Please design the seal for the ends of a turning steel drum, which catches the oil from a transformer relief valve. One is fitted at the bottom and one, upside down, at the top. One design must serve both, so we need 6,000 a year.

- Pocket: the inside corner of a round rim, 147.4 mm in radius, with a 4.5 mm corner radius. It is 7.2 mm deep in the base and 8 mm in the cover.
- Drum: 286 mm outside diameter, 1.5 mm wall. It enters the pocket end first. It stands on the base's pocket floor and ends 0.6 mm short of the cover's.
- Play: a track in the base leaves the drum 0.5 mm to each side. At the top the seal has to centre it.

When the valve blows, up to 103 kPa reaches the seal round the drum's end. At rest a fitter must still be able to turn the drum through 360°. Mineral oil, rain, -40 to 80 °C.

Pressure comes round the end of the drum, so I let it do the sealing. The section is a cup that opens towards the drum's end: oil fills the groove behind the lip and presses the lip onto the drum. At rest only the lip's own spring rubs, and the drum can be turned.

The lip's free edge is at 141.7 mm radius, 1.3 mm inside the drum's surface. After a shift of 0.5 mm it still overlaps by 0.8 mm. It tapers from about 1.3 to 0.7 mm so that it follows the drum, and it leans the way the drum enters, so the drum does not fold it back.

Beside the lip a solid heel, 3.2 mm high, surrounds the drum with 0.5 mm of clearance and centres it. Its mouth is chamfered by 1 mm to lead the drum in.

The back copies the pocket's corner and is glued there. About 6.3 mm high, it fits both pockets, so one mould serves. Nitrile withstands mineral oil; its grip at -40 °C has to be tested.

CAD program (build123d, mm):

```python
"""Shield seal. A cup seal on its back: its outside fits the corner of cover or base, and pressure in the drum shuts its lip.
Drawn as it sits in the cover: the drum enters from z = 0, and the pocket's floor is at z = 7.2. For the base it is turned over."""

from build123d import *

RIM_TOP = 58
TRAY_Z = 50.8
COVER_R = 151.4
COVER_T = 4
COVER_BEND = 4.5
DRUM_R = 143
DRUM_PLAY = 0.5
CUP_HEEL, CUP_REACH = 3.2, 1.3  # a cup seal round each end: its heel centres the drum, and its lip reaches further than the drum can shift
RIM_RI, CUP_H = COVER_R - COVER_T, RIM_TOP - TRAY_Z  # base and cover have the same corner for their seals; this is the depth of the base's pocket, and the cover's is 0.8 deeper

heel, tip = DRUM_R + DRUM_PLAY, DRUM_R - CUP_REACH
with BuildPart() as seal:
    with BuildSketch(Plane.XZ) as section:
        Rectangle(RIM_RI, CUP_H, align=Align.MIN)
        fillet(section.vertices().sort_by_distance((RIM_RI, CUP_H))[0], COVER_BEND)
        Polygon((0, 0), (heel + 1, 0), (heel, 1), (heel, CUP_HEEL), (tip, CUP_H - 1.7), (tip + 0.6, CUP_H - 1.3), (heel + 1.3, CUP_HEEL + 0.4),
                (heel + 2, CUP_HEEL + 0.4), (heel + 2.2, CUP_H), (0, CUP_H), align=None, mode=Mode.SUBTRACT)
    revolve(axis=Axis.Z)

result = seal.part
```
